This cap closes the filler of a 10 litre pesticide tank on a drone, and is opened with gloved hands at every refill. The neck has an outside thread of 52 mm diameter and 2 mm pitch, 12 mm long up to its flat rim, and a 42 mm bore. A rubber ring 52.6 mm outside, 42 mm inside and 2 mm thick seals on the rim when squeezed by 0.4 mm. A bought duckbill valve, made for a 6 mm hole in a 3 mm wall, must let air in as the pump draws up to 5 litres a minute. The tank is not under pressure. One per drone makes 300 a year.

Chemicals and a light load point to HDPE. At 300 a year a threaded mould wouldn't pay, so the cap is turned from rod in one chucking.

It is 60 mm across and 18 mm high, which a gloved hand can close on, and leaves 4 mm of wall outside the thread. A glove wet with spray would slip on a smooth HDPE side, so twelve grooves run along it from end to end, 5 mm wide and 1.5 mm deep, milled with a driven tool in the same chucking. They leave 2.5 mm of wall outside the thread, and 2.2 mm outside the wider recess above it. The top is 3 mm thick with a 6 mm hole in the middle, as the valve needs.

The thread runs 9 mm in from the mouth. Above it a 52.6 mm recess, 6 mm long, gives the threading tool its run-out and holds the rubber ring in place under the top. With the ring squeezed, the neck's rim stands 13.4 mm inside the cap, and nearly four turns of thread are engaged. That is plenty for a seal that only has to stop slopping liquid.

CAD program (CadQuery, mm):

```python
"""Filler cap."""

import cadquery as cq

FILLER_THREAD = 52
CAP_D = 60
CAP_H = 18
CAP_T = 3
CAP_THREAD_L = 9
CAP_VENT = 6
CAP_GROOVES, CAP_GROOVE_W, CAP_GROOVE_DEPTH = 12, 5, 1.5  # grip for a wet glove


def half_section(points):
    """A turned piece's section from (radius, z) points."""
    return cq.Workplane("XZ").polyline(points).close()


CAP_ROOM, CAP_ROOM_D = CAP_H - CAP_T, FILLER_THREAD + 0.6
points = [
    (FILLER_THREAD / 2, 0),
    (CAP_D / 2, 0),
    (CAP_D / 2, CAP_H - 1),
    (CAP_D / 2 - 1, CAP_H),
    (CAP_VENT / 2, CAP_H),
    (CAP_VENT / 2, CAP_ROOM),
    (CAP_ROOM_D / 2, CAP_ROOM),
    (CAP_ROOM_D / 2, CAP_THREAD_L),
    (FILLER_THREAD / 2, CAP_THREAD_L),
]

piece = half_section(points).revolve(360, (0, 0, 0), (0, 1, 0))
grooves = (
    cq.Workplane("XY")
    .polarArray(CAP_D / 2, 0, 360, CAP_GROOVES)
    .rect(2 * CAP_GROOVE_DEPTH, CAP_GROOVE_W)
    .extrude(CAP_H)
)

result = piece.cut(grooves)
```
